- This is the rear half of a hatch over a drone's electronics. It goes in first, with the hatch tilted about 8°; a latch on the other half then holds the hatch down.
- Positions in mm: y aft from the nose, x from the centre line.
- The body's opening has a half width of 42 at y = 396, 35 at 432, 26 at 459 and 13 at 471, and closes at 474.
- A ledge 4.5 wide runs round the opening, between 1.2 and 2.2 under the outer surface.
- The other half is glued on at y = 396. Outside, both follow the body's back.
- Suction in cruise is about 1.2 N on this half. It must lift off by hand without tools.
- 100 a year, as light as possible.

A hook under the ledge holds this end without a hinge or any loose part. It is a tongue 12 mm wide and 1.4 thick on the centre line, which reaches 3 mm under the ledge. Between them is 0.7 mm of room on the centre line, and about 0.45 mm at the flat tongue's corners, where the ledge curves down with the back, so that the hatch can tilt on its way in and out.

The shell is 1 mm of foamed PLA, ample for 1.2 N. It rests on the ledge's upper face and stays 0.4 mm clear of the opening's edge.

It is printed standing on the seam at y = 396, with the tongue near the top. The tongue's root grows out of the skin at about 34° to it. The skin itself leans about 11° the same way there, so the root's underside leans about 45° from upright, which just prints without support. A root that started 2 mm farther aft would stand at about 41° to the skin and lean about 53°, 8° too far.

The part in FreeCAD (millimetres):

```python
"""Rear hatch 2."""

import math
import FreeCAD as App
import Part
from FreeCAD import Vector

EDGE = 0.8
ROOT_X = 150
ROOT_LE = 273
ROOT_TE = 501
WING_FOIL = (0.16, 0.29, 0.14, 0.17)  # Eppler 205, shape weights above
POD_END = 615
NOSE_Z, TUBE_Z = -20, -13  # heights of the camera and of the tail tube
FRONT_OUTLINE = [(0, -2), (9, 0), (23, 12), (38, 36), (55, 78), (66, 132), (76, 184), (91, 231), (108, 255), (128, 268), (ROOT_X, ROOT_LE), (175, 274.6), (210, 276.9)]
REAR_OUTLINE = [(0, 629), (6, 625), (12, POD_END), (22, 594), (36, 571), (53, 549), (74, 530), (100, 515), (126, 505), (ROOT_X, ROOT_TE), (175, 498.6), (210, 495.1)]
CROWN = [(-2, NOSE_Z), (14, 1), (44, 17), (78, 28), (160, 43), (260, 50), (360, 46), (440, 36), (520, 20), (POD_END, TUBE_Z + 12)]  # y, z
FULLNESS = (2, 3.4)  # how the back falls away to the wing root
ROUNDING = (110, 30)  # the lengths over which it rounds off toward the front and the rear outline
BAY_X = 56
HATCH = [(0, 474), (13, 471), (26, 459), (35, 432), (43, 390), (47, 360), (48, 342), (44, 326), (34, 317), (17, 315), (0, 315)]  # from the tongue to the latch
HATCH_SEAM = 396
HATCH_T = 1.0
HATCH_GAP = 0.4


def curve(xs, ys):
    """The natural cubic spline through a table."""
    n, h = len(xs), [b - a for a, b in zip(xs, xs[1:])]
    c, d, m = [0.0] * n, [0.0] * n, [0.0] * n
    for i in range(1, n - 1):
        pivot = 2 * (h[i - 1] + h[i]) - h[i - 1] * c[i - 1]
        c[i] = h[i] / pivot
        d[i] = (6 * ((ys[i + 1] - ys[i]) / h[i] - (ys[i] - ys[i - 1]) / h[i - 1]) - h[i - 1] * d[i - 1]) / pivot
    for i in range(n - 2, 0, -1):
        m[i] = d[i] - c[i] * m[i + 1]

    def value(x):
        i = min(max(sum(k <= x for k in xs) - 1, 0), n - 2)
        b = (x - xs[i]) / h[i]
        a = 1 - b
        return a * ys[i] + b * ys[i + 1] + ((a**3 - a) * m[i] + (b**3 - b) * m[i + 1]) * h[i] ** 2 / 6

    return value


def solve(f, lo, hi):
    """Where f changes its sign between lo and hi."""
    rising = f(hi) > f(lo)
    for _ in range(48):
        mid = (lo + hi) / 2
        lo, hi = (lo, mid) if (f(mid) > 0) == rising else (mid, hi)
    return (lo + hi) / 2


def steps(a, b, n):
    return [a + (b - a) * k / n for k in range(n + 1)]


def outline(points):
    """y over x along a half outline that is square to the centre line."""
    both = [(-x, y) for x, y in points[:0:-1]] + points
    run = [0.0]
    for a, b in zip(both, both[1:]):
        run.append(run[-1] + math.dist(a, b))
    x_of, y_of = (curve(run, values) for values in zip(*both))
    return lambda x: y_of(solve(lambda t: x_of(t) - abs(x), run[len(points) - 1], run[-1]))


pod_front, pod_rear = outline(FRONT_OUTLINE), outline(REAR_OUTLINE)
profile = curve([math.sqrt(y - CROWN[0][0]) for y, _ in CROWN], [z for _, z in CROWN])


def weigh(weights, f):
    return sum(w * math.comb(3, i) * f**i * (1 - f) ** (3 - i) for i, w in enumerate(weights))


def pod_z(x, y):
    """The pod's back: the crown blended into the wing's root section, and rounded off toward the outline."""
    chord, (front, rear) = ROOT_TE - ROOT_LE, ROUNDING
    fore, aft = max(ROOT_LE - y, 0) / (ROOT_LE - CROWN[0][0]), max(y - ROOT_TE, 0) / (POD_END - ROOT_TE)
    mid = NOSE_Z * fore**1.6 + TUBE_Z * aft**1.6
    taper = 1 - 0.5 * math.sin(aft * math.pi / 2) ** 2  # the sharp trailing edge turns into a round cone

    def rounded(at):
        ahead, behind = max(y - pod_front(at), 0), max(pod_rear(at) - y, 0)
        return math.sqrt(ahead / (ahead + front)) * (behind / (behind + rear)) ** taper

    f = (y - ROOT_LE) / chord
    on = min(max(f, 0), 1)
    f = on + 0.06 * math.tanh((f - on) / 0.06)
    wing = weigh(WING_FOIL, f) * math.sqrt(f + front / chord) * ((1 - f) * chord + rear)
    body = (profile(math.sqrt(y - CROWN[0][0])) - mid - on * EDGE / 2) / rounded(0)
    power, fall = FULLNESS
    swell = max(1 - abs(x / ROOT_X) ** power, 0) ** fall
    return mid + rounded(x) * (wing + (body - wing) * swell) + on * EDGE / 2


def pod_cut(y, x0, x1):
    """Points on the cut across the pod at y, from x0 to x1."""
    def point(u, shift=0.0):
        x = x0 + (x1 - x0) * u
        return Vector(x, y + shift, pod_z(x, y + shift))
    return point


def inside(point, u, wall):
    """The point of a section's plane that lies wall under the skin."""
    if not wall:
        return point(u)
    e = 1e-3
    along = point(min(u + e, 1)) - point(max(u - e, 0))
    normal = along.cross(point(u, 0.01) - point(u)).normalize()
    inward = Vector(along.z, 0, -along.x).normalize()
    return point(u) + inward * (wall / abs(inward.dot(normal)))


def spline(points, closed=False):
    line = Part.BSplineCurve()
    line.interpolate(Points=points, PeriodicFlag=closed, Parameters=[float(k) for k in range(len(points) + closed)])
    return line


def roof(depth):
    """All that lies more than depth under the pod's back, round the hatch."""
    y0, y1 = HATCH[-1][1], HATCH[0][1]
    wires = []
    for y in steps(y0 - 5, y1 + 5, 9):
        cut = pod_cut(y, -BAY_X, BAY_X)
        top = [inside(cut, u, depth) for u in steps(0, 1, 10)]
        base = Part.makePolygon([top[-1], Vector(top[-1].x, y, -5 - depth), Vector(top[0].x, y, -5 - depth), top[0]])
        wires.append(Part.Wire([spline(top).toShape()] + base.Edges))
    return Part.makeLoft(wires, True, False, False, 8)


def symmetric(points):
    return points + [(-x, y) for x, y in points[::-1] if x]


def on_skin(x, y):
    """A frame on the pod's skin: Z out of it, Y aft along it."""
    here = Vector(x, y, pod_z(x, y))
    sideways, aft = (Vector(a, b, pod_z(a, b)) - here for a, b in ((x + 0.01, y), (x, y + 0.01)))
    out = sideways.cross(aft).normalize()
    return App.Placement(here, App.Rotation(aft.cross(out), aft, out, "ZXY"))


def hatch_prism(grow):
    """The hatch's outline, grown and extruded."""
    line = Part.BSplineCurve()
    line.interpolate(Points=[Vector(x, y, 8) for x, y in symmetric(HATCH)], PeriodicFlag=True)
    edge = line.toShape()
    points = []
    for t in steps(0, 1, 36)[:-1]:
        u = edge.getParameterByLength(t * edge.Length)
        points.append(edge.valueAt(u) + edge.tangentAt(u).cross(Vector(0, 0, -grow)))
    rim = spline(points, True)
    rim.setOrigin(19)  # the seam of the rim goes to the latch's end
    return Part.Face(Part.Wire([rim.toShape()])).extrude(Vector(0, 0, 60))


# the tongue hooks under the ledge; its root slopes to print without support
points = [(1.5, -3.4), (2.2, -2.9), (7, -2.9), (7, 1), (19, 1), (11, -4.3), (1.5, -4.3)]
tongue = Part.Face(Part.makePolygon([Vector(-6, -y, z) for y, z in points + points[:1]])).extrude(Vector(12, 0, 0))
tongue.Placement = on_skin(*HATCH[0])
tongue = tongue.common(roof(HATCH_T / 2))

shell = hatch_prism(-HATCH_GAP).common(roof(0)).cut(roof(HATCH_T)).fuse(tongue)

result = shell.common(Part.makeBox(120, 100, 100, Vector(-60, HATCH_SEAM, -10)))
Part.show(result)
```
